Between a robot's top plate and its camera head stands a hollow neck; 200 are needed a year. It holds two bearing carriers in line, one bolted to each end, 276 mm apart. A 28 mm spindle turns inside.

Datum: the spindle's axis at the neck's foot. Both carriers have M6 bolts at 39 to each side, 13 ahead and behind. Both have 4 mm dowels at 24 to each side, 17 ahead, standing 10 mm proud. The neck passes an opening 97 by 45, centred on the axis.

On its back hangs a small radio and its box. They need M3 threads at 30 to each side, 34 and 164 up, and on the centreline 50 and 148 up, plus a 16 mm way for a lead 21 to the robot's left, 47 up. Other leads stay out of sight. The worst load is a 50 N knock, sideways or down, up to 302 ahead and up to 500 up. Indoors, visible, wiped down.

The knock gives at most 50 × 500 = 25 N m, only about 2 MPa in a thin tube of this size. So strength doesn't set the section; the joints do. I extrude it in aluminium 6063, because the die then gives the screw ports and dowel beads along the whole length for nothing. A stock tube would need end blocks.

Outside it is 96 by 44 mm. The walls are 2.5 mm, but the rear one is 4, to hold the M3 threads. Four ports of 5 mm are tapped M6, 20 deep, at each end. Two beads, 9 mm wide, back the dowel holes.

After sawing, both ends are milled at one clamping, so that they are parallel and the bearings line up. The dowel holes are reamed to 4.1, which leaves room for the pitch of each pair. Anodising gives a surface that wipes clean.

CAD program (CadQuery, mm):

```python
"""Column, drawn in its place in the robot: the brief's datum lies at (0, 130, 982), with x to the robot's left, y behind and z up."""

import cadquery as cq

TOP_Z = 982
EAR = 14
PAN_Y = 130
COLUMN, COLUMN_WALL, COLUMN_REAR, COLUMN_R, COLUMN_TOP = (96, 44), 2.5, 4, 3, 1258
PORTS, PORT_TAP = (78, 26), 20
COLUMN_DOWELS, DOWEL_BEAD = [(-24, -17), (24, -17)], 9  # in both milled ends: they hold the two bearing seats in line
BOX_Z = 1081
BOX_SCREWS = (60, 130)
MODEM = ((84, 46, 18), 1, 2)
MODEM_WAY = (21, 1029)
DOWEL = (4, 20)
DOWEL_SLIP = 4.1  # holes that are reamed in a jig go over a pair of pressed dowels with room for their pitch
SCREEN_BUSH = (16, 10)
SIDES = (1, -1)  # the robot's left, then its right


def grid(dx, dy):
    return [(x * dx / 2, y * dy / 2) for x in (-1, 1) for y in (-1, 1)]


COLUMN_BACK = PAN_Y + COLUMN[1] / 2
COLUMN_H = COLUMN_TOP - TOP_Z
box_screws = [(x, BOX_Z + z) for x, z in grid(*BOX_SCREWS)]
modem_screws = [(0, BOX_Z + s * (MODEM[0][0] + EAR) / 2) for s in SIDES]


def is_void_corner(edge):
    c = edge.Center()
    return abs(c.x) > COLUMN[0] / 2 - 3 or abs(c.y) > COLUMN[1] / 2 - COLUMN_REAR - 0.5


port_bosses = (
    cq.Workplane("XY")
    .pushPoints(grid(PORTS[0] + 6, PORTS[1] + 6))
    .rect(17, 17)
    .extrude(COLUMN_H)
    .edges("|Z")
    .fillet(5)
)
dowel_beads = (
    cq.Workplane("XY")
    .pushPoints([(x, y - DOWEL_BEAD / 2) for x, y in COLUMN_DOWELS])
    .slot2D(2 * DOWEL_BEAD, DOWEL_BEAD, 90)
    .extrude(COLUMN_H)
)
void = (
    cq.Workplane("XY")
    .center(0, (COLUMN_WALL - COLUMN_REAR) / 2)  # the rear wall takes the modem's screws
    .rect(COLUMN[0] - 2 * COLUMN_WALL, COLUMN[1] - COLUMN_WALL - COLUMN_REAR)
    .extrude(COLUMN_H)
    .cut(port_bosses)
    .cut(dowel_beads)
    .edges("|Z")
    .filter(is_void_corner)
    .fillet(1.5)
)
ports = cq.Workplane("XY").pushPoints(grid(*PORTS)).circle(5 / 2).extrude(COLUMN_H)

column = (
    cq.Workplane("XY")
    .rect(*COLUMN)
    .extrude(COLUMN_H)
    .edges("|Z")
    .fillet(COLUMN_R)
    .cut(void)
    .cut(ports)
    .translate((0, PAN_Y, TOP_Z))
)

# both milled ends
for z, way in ((TOP_Z, 1), (COLUMN_TOP, -1)):
    end = cq.Workplane("XY", origin=(0, PAN_Y, z))
    taps = end.pushPoints(grid(*PORTS)).circle(6 / 2).extrude(way * PORT_TAP)
    dowels = end.pushPoints(COLUMN_DOWELS).circle(DOWEL_SLIP / 2).extrude(way * (DOWEL[1] / 2 + 2))
    column = column.cut(taps).cut(dowels)

# the rear wall
back = cq.Workplane("XZ", origin=(0, COLUMN_BACK, 0))
screw_holes = back.pushPoints(box_screws + modem_screws).circle(3 / 2).extrude(COLUMN_REAR)
modem_bush = back.pushPoints([MODEM_WAY]).circle(SCREEN_BUSH[0] / 2).extrude(COLUMN_REAR)
column = column.cut(screw_holes).cut(modem_bush)

result = column
```
